An undriven wheel of a 20 t rail cart turns with its own short shaft in two bearings. From the wheel's middle, the bearings are centred 117.5 mm each way; they are 33 mm wide with 80 mm bores, held by 2.5 mm circlips outside. The hub is 110 mm long with a 90 mm bore and a keyway for a 25 × 14 × 90 mm key. It is pressed on from one end, and on that side a separate ring, 79.95 mm in bore and shrunk on so that no grease passes under it, fills the space between hub and bearing. Seals with 100 mm lips run 84 to 97 mm from the middle. The wheel carries 77 kN, reversing in the shaft at every turn. A hundred a year, in dusty air.

Each bearing takes 38.5 kN, so the wheel load bends the middle with 38.5 × 117.5 = 4.5 kN m. With the 9 mm deep keyway cut out, the 90 mm section has a modulus of 63 cm³ and sees 71 MPa, reversing. 42CrMo4, turned from tempered bar, carries that with room for side thrust and for the notch effect of key and press fit.

The diameters step so that everything goes on in order. On one side a 100 mm collar stops the hub, gives the seal its track and shoulders the bearing. On the other, the shaft drops straight to 80 mm so that the hub, and the ring while hot, can pass. The hub seat is 0.08 mm over its bore for the press fit.

A long 2 × 4 mm chamfer on the collar leads the seal's lip on. The circlip grooves lie outside the bearings, where there is no bending. Seats and seal track are ground after turning. The three inner corners, at both ends of the hub seat and at the bearing's shoulder, each have a 0.8 mm radius, to which the grinding wheel's edge is dressed. No wheel reaches into a sharp corner, and cracks would start there, where up to 48 MPa reverses before any notch effect. The radius keeps the peak to about three times that, 145 MPa, which the steel carries, and the broken edges of hub, ring and bearing clear it.

The part in CadQuery (millimetres):

```python
"""Idle axle."""

import cadquery as cq

PLATE = 15  # thickness of the two webs of the cart's beam, one above each bearing; the beam is BEAM_W wide over them
HUB_HALF = 55
PRESS = 0.04
BEAM_W = 250
WEB_OFF = (BEAM_W - PLATE) / 2  # from the wheel's middle to each web and each bearing
SEAT_D = 90
COLLAR_D = 100
JOURNAL_D = 80
BEARING_W = 33
K6 = 0.02
SHOULDER = WEB_OFF - BEARING_W / 2
GROOVE_AT, GROOVE_D, GROOVE_W = SHOULDER + BEARING_W, 76.5, 2.65  # DIN 471
AXLE_HALF = 143
WHEEL_KEY = (25, 14, 90, 9)
ROOT_R = 0.8  # in the three inner corners, against cracks; the broken edges of hub, ring and bearing clear it


def key_slot(key, plane):
    """The room of a round-ended key, sunk below the plane and lying along its x."""
    width, _, length, depth = key
    return cq.Workplane(plane).slot2D(length, width).extrude(-depth)


JOURNAL_R = (JOURNAL_D + K6) / 2
WHEEL_SEAT_R = (SEAT_D + 2 * PRESS) / 2
SEAT_END = HUB_HALF - 0.5

shaft = (
    cq.Workplane("XZ")
    .moveTo(0, AXLE_HALF)
    .lineTo(JOURNAL_R - 1, AXLE_HALF)
    .lineTo(JOURNAL_R, AXLE_HALF - 2)
    .lineTo(JOURNAL_R, SEAT_END + ROOT_R)
    .tangentArcPoint((ROOT_R, -ROOT_R))
    .lineTo(WHEEL_SEAT_R - 1, SEAT_END)
    .lineTo(WHEEL_SEAT_R, SEAT_END - 3)
    .lineTo(WHEEL_SEAT_R, -HUB_HALF + ROOT_R)
    .tangentArcPoint((ROOT_R, -ROOT_R))
    .lineTo(COLLAR_D / 2 - 1, -HUB_HALF)
    .lineTo(COLLAR_D / 2, -HUB_HALF - 1)
    .lineTo(COLLAR_D / 2, -SHOULDER + 4)
    .lineTo(COLLAR_D / 2 - 2, -SHOULDER)
    .lineTo(JOURNAL_R + ROOT_R, -SHOULDER)
    .tangentArcPoint((-ROOT_R, -ROOT_R))
    .lineTo(JOURNAL_R, -AXLE_HALF + 2)
    .lineTo(JOURNAL_R - 1, -AXLE_HALF)
    .lineTo(0, -AXLE_HALF)
    .close()
    .revolve(360, (0, 0), (0, 1))
)

groove = (
    cq.Workplane("XY")
    .workplane(offset=GROOVE_AT)
    .circle(JOURNAL_D)
    .circle(GROOVE_D / 2)
    .extrude(GROOVE_W)
)

wheel_slot = key_slot(WHEEL_KEY, cq.Plane((WHEEL_SEAT_R, 0, 0), (0, 0, 1), (1, 0, 0)))

result = shaft.cut(groove).cut(groove.mirror("XY")).cut(wheel_slot)
```
